Bring the light of a status lamp to the front of a fan module. Origin: centre of a 2.7 round window in the front plate, on its outer face; x right, y inward, z up.

The lamp is at x 0, y 69.6 and shines upward from below. On the way there is a fan with a free 3.5 hole, centred at x 0, z 0.5, from y 9.5 to 37.5. Behind it a steel strip, top face at z 4.2, lies across from y 52.5 to 68.5. Stay short of y 72.

For fixing there is a window in the left side wall, 3.6 along y and 7.2 high, centred at y 40, z 3.3. The wall is 0.8 thick with its inner face at x −4.9, and nothing may stand outside it. The part is threaded through the fan first and goes in with it, without tools. 100,000 a year.

One injection moulding in clear polycarbonate, from a polished tool, does the whole run; PC is tough enough to snap in.

The pipe is 2.5 round, so it enters the front window with 0.1 all round. It rises 0.5 in a gentle S to the middle of the fan's hole, runs straight through, then climbs in a second S between y 42.5 and 52 to pass over the strip. At the inner end a prism reaches down toward the lamp, and its 45 degree face turns the light along the pipe.

Two lugs, each 3.4 x 3.0 with a slit of 1 between them, enter the wall's window by 0.7 of its 0.8, so they stay inside the wall. Ribs make the pipe 3.1 wide at the fan's inner end. They leave only 0.2 a side in the 3.5 hole, less than the lugs' bite, so the lugs can't slip out.

The model, in FreeCAD:

```python
"""Light pipe. About the middle of its round end; the prism at the inner end looks down at the host's lamp."""

import math

import FreeCAD as App
import Part
from FreeCAD import Vector

FAN_DEPTH = 28
FAN_PITCH = 32
FAN_X, FAN_Y = 21.7, 9.5  # its axis and its outlet face in the carrier
FAN_BACK, CORNER = FAN_Y + FAN_DEPTH, FAN_PITCH / 2
T = 0.8
WINDOW, WINDOW_AT = (3.6, 7.2), (40, -13.2)  # takes the light pipe's lugs
BRIDGE_Y, BRIDGE_W, BRIDGE_Z, BRIDGE_T = 60.5, 16, -12.8, 1
BRIDGE_TOP, BRIDGE_END = BRIDGE_Z + BRIDGE_T / 2, BRIDGE_Y + BRIDGE_W / 2 + 0.1
PIPE_D, PIPE_HOLE, PIPE_X, PIPE_Z = 2.5, 2.7, FAN_X - CORNER, -16.5  # the front window's centre, from the left wall's outer face and the front plate's half height
PIPE_JOG, PIPE_LIFT = (2, 8.5), -CORNER - PIPE_Z  # up to the middle of the fan's hole
PIPE_RISE, PIPE_END, PRISM_DROP = (42.5, 52), 70.6, 3.6
LUG_PLAY, LUG_SLIT, LUG_BITE, LUG_WEB = 0.1, 1, 0.7, 1.6
PIPE_RIB = (3.1, 5, 1)  # centres the pipe in the fan's hole, which keeps the lugs in their window
DRAFT = 1

high = BRIDGE_TOP + PIPE_HOLE / 2 - PIPE_Z
way = [
    Vector(0, y, z)
    for y, z in zip([0, *PIPE_JOG, *PIPE_RISE, PIPE_END - PIPE_HOLE], [0, 0, PIPE_LIFT, PIPE_LIFT, high, high])
]
r, leg = PIPE_HOLE / 2, BRIDGE_END - PIPE_END
lug_y, lug_z = WINDOW_AT[0], WINDOW_AT[1] - PIPE_Z
lug_w, lug_h = (size - 2 * LUG_PLAY for size in WINDOW)


def centred_box(size, centre):
    return Part.makeBox(*size, centre - Vector(*size) * 0.5)


path = [Part.LineSegment(way[0], way[1]).toShape()]
for start, end, after_end in (way[1:4], way[3:]):
    middle = (start + end) * 0.5
    run, rise = middle.y - start.y, middle.z - start.z
    bow = Vector(0, rise, -run) * (math.tan(math.atan2(rise, run) / 2) / 2)  # from the chord to the arc
    path += [
        Part.Arc(start, (start + middle) * 0.5 + bow, middle).toShape(),
        Part.Arc(middle, (middle + end) * 0.5 - bow, end).toShape(),
        Part.LineSegment(end, after_end).toShape(),
    ]
profile = Part.Wire(Part.Circle(way[0], Vector(0, 1, 0), PIPE_D / 2).toShape())
pipe = Part.Wire(path).makePipeShell([profile], True, False)

outline = [(leg, -PRISM_DROP), (0, -PRISM_DROP), (0, -r), (-2 * r, r), (-3 * r, r), (-3 * r, -r), (leg, -r)]
points = [Vector(-r, PIPE_END + y, high + z) for y, z in outline]
prism = Part.Face(Part.makePolygon(points + points[:1])).extrude(Vector(2 * r, 0, 0))

rib = centred_box(PIPE_RIB, Vector(0, FAN_BACK - 1, PIPE_LIFT))
web = centred_box((LUG_WEB, lug_w, lug_h), Vector(0, lug_y, lug_z))

lug_l = PIPE_X + LUG_BITE - T
inset = lug_l * math.tan(math.radians(DRAFT / 2))
half_w, half_h = lug_w / 2, (lug_h - LUG_SLIT) / 4
lugs = []
for side in (-1, 1):
    lug = Part.makeWedge(
        -half_w, 0, -half_h, -half_h + inset, -half_w + inset,
        half_w, lug_l, half_h, half_h - inset, half_w - inset,
    )
    lug.Placement = App.Placement(
        Vector(0, lug_y, lug_z + side * (lug_h + LUG_SLIT) / 4),
        App.Rotation(Vector(0, 0, 1), 90),
    )
    lugs.append(lug)

result = pipe.multiFuse([prism, rib, web, *lugs]).removeSplitter()
Part.show(result)
```
